In the lid of a rack console a 5 mm lock pin slides 5 mm lengthwise, 7.5 mm above the inside of a painted sheet-steel bezel. This part stands on the bezel, supports the pin's inner part and takes the push of its spring, 4.6 to 6.6 N. The coil spring is 6.6 mm across and 27.7 mm long when the pin is out; one end rests on the 0.6 mm flange of a plastic bearing that snaps into a 6.2 mm hole with a 1 mm groove, the other on a clip on the pin, 9 mm across and 0.7 mm thick, which must also stop the pin's outward travel. The lid leaves 19 mm of height. Two are fitted in each console, 4,000 a year.

The spring needs one wall to push from and the clip needs another to stop against, both square to the pin. A U-shaped bracket gives both from one strip, bent twice.

The distance between the walls follows from what lies between them: flange 0.6, spring 27.7 and clip 0.7 make 29 mm. Both walls have a 6.2 mm hole on the pin's axis. The inner one takes the bearing. The outer one stays open, and the 9 mm clip can't pass it.

The sheet is 1 mm DC01 steel, to suit the bearing's groove, laser-cut and bent with an inside radius of 1 mm. The strip is 14 mm wide, and its walls end 5.5 mm above the pin's axis, well under the lid's height.

The base is flat and plain, for spot welding to the bezel. That adds no screw heads to the lid's face, and both are painted together afterwards. The inner wall's hole is masked for this, 9 mm across on both faces: a usual coat of 0.06 to 0.08 mm would make the wall 1.12 to 1.16 mm thick, too much for the bearing's 1 mm groove, and narrow the hole to 6.04 to 6.08 mm.

The part in CadQuery (millimetres):

```python
"""Pin guide. z = 0 is the bezel's outer face, 1 mm below the guide's base; x runs along the pin, from midway between the walls."""

import cadquery as cq

THIN = 1

PIN_Z = 8.5
BEARING_D = 6.2
GUIDE_X = (140, 170)


def bent(width, bottom, top, span, r):
    """Block with its two lower edges rounded, over a span along y."""
    return (
        cq.Workplane("XY", origin=(0, 0, bottom))
        .box(width, span, top - bottom, centered=(True, True, False))
        .faces("<Z")
        .edges("|Y")
        .fillet(r)
    )


x, z = (GUIDE_X[1] - GUIDE_X[0]) / 2, 1.5 * THIN
outside = bent(2 * x + THIN, z - THIN / 2, PIN_Z + 5.5, 14, 2 * THIN)
inside = bent(2 * x - THIN, z + THIN / 2, PIN_Z + 5.5, 14, THIN)
bore = (
    cq.Workplane("YZ", origin=(0, 0, PIN_Z))
    .circle(BEARING_D / 2)
    .extrude(x + THIN, both=True)
)
guide = outside.cut(inside).cut(bore)

result = guide
```
